Two standard pyramids in a prosthetic leg face each other, and a pair of receivers links them; this is the upper of the two. Take the centre of its pyramid's 25 mm radius dome as zero, measuring toward the other receiver. The pyramid ends at 35 mm, with a 1 mm bevel round its end, and is 18.5 mm across its rounded corners. Its faces lean out 14 degrees, and M8 set screws must meet them squarely at 30.6 mm. The plate that carries the dome lies at 17 mm, and the receiver must tilt 7 degrees on it. The other receiver offers an M30 x 1.5 male thread from 38.5 to 55.5 mm and a shoulder at 58.5 mm. Turning on this thread sets the toe-out, which must then hold against 15 N m of twist. Bending reaches 105 N m. It sees rain and sweat, and 1,500 are needed each year.

Sweat points to titanium grade 2, turned in outline and milled. The piece is a ring with a sleeve behind it.

The ring seats on the dome between radii of 13.5 and 15.5 mm. At 7 degrees of tilt its rim still clears the plate. Its 27 mm bore lets the pyramid tilt so far every way. The corners set this size: at 7 degrees a corner reaches 9.25 mm × cos 7° + 34 mm × sin 7° = 13.3 mm from the bore's axis, and the wall stands at 13.5. A 26 mm bore would do toward a face, with next to no room, but would stop a corner at 6.4 degrees. The wider bore leaves the seat 2 mm wide. Four M8 threads stand square to the faces. Between them the ring is scalloped 2 mm deep, where no thread needs the metal.

The sleeve is 20.6 mm long with a 4 mm wall round the M30 thread, and ends 0.2 mm short of the shoulder. A 1.5 mm slit runs 19 mm down it through two lugs, and four M4 screws draw it shut. With 2 kN in each, friction of 0.15 at 15 mm radius holds 0.15 × 2 × 8 kN × 15 mm = 36 N m, over twice the twist. Any toe-out angle can be kept.

The part in build123d (millimetres):

```python
"""Upper receiver. Its sleeve is slit through both lugs, and four screws pinch it on the spigot's thread."""

import math
from build123d import *

CLEAR = {2: 2.4, 3: 3.4, 4: 4.5, 5: 5.5, 6: 6.6, 8: 9}
DOME_R = 25
PYRAMID_NECK = 11.5
PYRAMID_FOOT = 24.6
PYRAMID_ANGLE = 14
SET_SCREW = 8
SET_SCREW_Z = 30.6
RECEIVER_BORE, RECEIVER_SEAT, RECEIVER_D, RECEIVER_TOP, RECEIVER_END = 27, 31, 40, 37.5, 48  # tilts 7 degrees every way; the pyramid's corners set the bore
RECEIVER_NECK = 35
RECEIVER_SCALLOP = (14, 2)
SPIGOT = (30, 1.5, 20)
SLEEVE_D, SLEEVE_L, SLEEVE_LUG, SLEEVE_SCREW, SLEEVE_EDGE = 38, 20.6, (23.5, 8), (19.5, 5), 1  # lug: x, y; screw: x, z
SLEEVE_SLIT = (1.5, 19)  # width, length
UP = (0, 0, 1)
NEAR = (0, -1, 0)
FAR = (0, 1, 0)
ON, UNDER = (Align.CENTER, Align.CENTER, Align.MIN), (Align.CENTER, Align.CENTER, Align.MAX)


def sin(degrees):
    return math.sin(math.radians(degrees))


def cos(degrees):
    return math.cos(math.radians(degrees))


def tan(degrees):
    return math.tan(math.radians(degrees))


def around(radius, count, start=0):
    return [(radius * cos(start + k * 360 / count), radius * sin(start + k * 360 / count)) for k in range(count)]


def turned(*profile):
    """The solid of a profile of (radius, z) about Z."""
    with BuildPart() as part:
        with BuildSketch(Plane.XZ):
            Polygon(*profile, align=None)
        revolve(axis=Axis.Z)
    return part.part


def drill(places, out, d, depth, sink=0):
    """Holes that open toward out; sink is the diameter of a 90 degree countersink."""
    mouth = [(sink / 2, 0), (d / 2, (d - sink) / 2)] if sink else [(d / 2, 0)]
    tool = turned((0, 0), *mouth, (d / 2, -depth), (0, -depth))
    with Locations(*[Plane(place, z_dir=out) for place in places]):
        add(tool, mode=Mode.SUBTRACT)


def on_side(spots, y):
    return [(x, y, z) for x, z in spots]


def on_dome(radius):
    return math.sqrt(DOME_R**2 - radius**2)


def pyramid_half(z):
    return PYRAMID_NECK / 2 + (z - PYRAMID_FOOT) * tan(PYRAMID_ANGLE)


RECEIVER_RIM = on_dome(RECEIVER_SEAT / 2)
SET_SCREW_WAYS = [Vector(x, y, -sin(PYRAMID_ANGLE)) for x, y in around(cos(PYRAMID_ANGLE), 4)]
SET_SCREW_SPOTS = [Vector(x, y, SET_SCREW_Z) for x, y in around(pyramid_half(SET_SCREW_Z), 4)]


def receiver_socket(depth):
    """The spherical seat, the room for the pyramid, and four M8 threads square to its faces."""
    Sphere(DOME_R, mode=Mode.SUBTRACT)
    Cylinder(RECEIVER_BORE / 2, depth, align=ON, mode=Mode.SUBTRACT)
    for spot, way in zip(SET_SCREW_SPOTS, SET_SCREW_WAYS):
        drill([spot + way * 20], way, SET_SCREW, 20)


def receiver_flank(d, top):
    """A cone that leans half as much as the set screws, up to diameter d at top."""
    return [(0, RECEIVER_RIM), (d / 2 - (top - RECEIVER_RIM - 0.5) * tan(PYRAMID_ANGLE / 2) - 0.5, RECEIVER_RIM), (d / 2 - (top - RECEIVER_RIM - 0.5) * tan(PYRAMID_ANGLE / 2), RECEIVER_RIM + 0.5), (d / 2, top)]


def receiver_body(top):
    """The ring with the set screws, scalloped between them, and its neck up to top."""
    r, neck, (scallop, deep), widest = RECEIVER_D / 2, RECEIVER_NECK / 2, RECEIVER_SCALLOP, RECEIVER_TOP - 5
    with BuildPart() as part:
        add(turned(*receiver_flank(RECEIVER_D, widest), (neck, widest + r - neck), (neck, top), (0, top)))
        with BuildSketch():
            with PolarLocations(r + scallop - deep, 4, 45):
                Circle(scallop)
        extrude(amount=top, mode=Mode.SUBTRACT)
    return part.part


SLEEVE_Z = (RECEIVER_END - SLEEVE_L / 2, RECEIVER_END + SLEEVE_L / 2)
SLEEVE_SCREWS = [(x * SLEEVE_SCREW[0], RECEIVER_END + z * SLEEVE_SCREW[1]) for x in (-1, 1) for z in (-1, 1)]
SLEEVE_SEAT = SLEEVE_LUG[1] - 0.5

(low, top), (slit, length) = SLEEVE_Z, SLEEVE_SLIT
with BuildPart() as part:
    with BuildSketch(Plane.XY.offset(low)):
        Circle(SLEEVE_D / 2)
        Rectangle(2 * SLEEVE_LUG[0], 2 * SLEEVE_LUG[1])
        fillet(vertices().filter_by(lambda v: 1 < abs(v.Y) and abs(v.X) < SLEEVE_D / 2), 3.2)
    extrude(amount=SLEEVE_L)
    chamfer(faces().sort_by(Axis.Z)[-1].edges(), SLEEVE_EDGE)
    add(receiver_body(low))
    receiver_socket(RECEIVER_TOP)
    drill([(0, 0, top)], UP, SPIGOT[0], top - RECEIVER_TOP)
    with Locations((0, 0, top)):
        Box(2 * SLEEVE_D, slit, length, align=UNDER, mode=Mode.SUBTRACT)
    drill(on_side(SLEEVE_SCREWS, SLEEVE_D / 2), FAR, 7.5, SLEEVE_D / 2 - SLEEVE_SEAT)
    drill(on_side(SLEEVE_SCREWS, 0), NEAR, CLEAR[4], SLEEVE_D)
    drill(on_side(SLEEVE_SCREWS, 0), FAR, 4, SLEEVE_D)

result = part.part
```
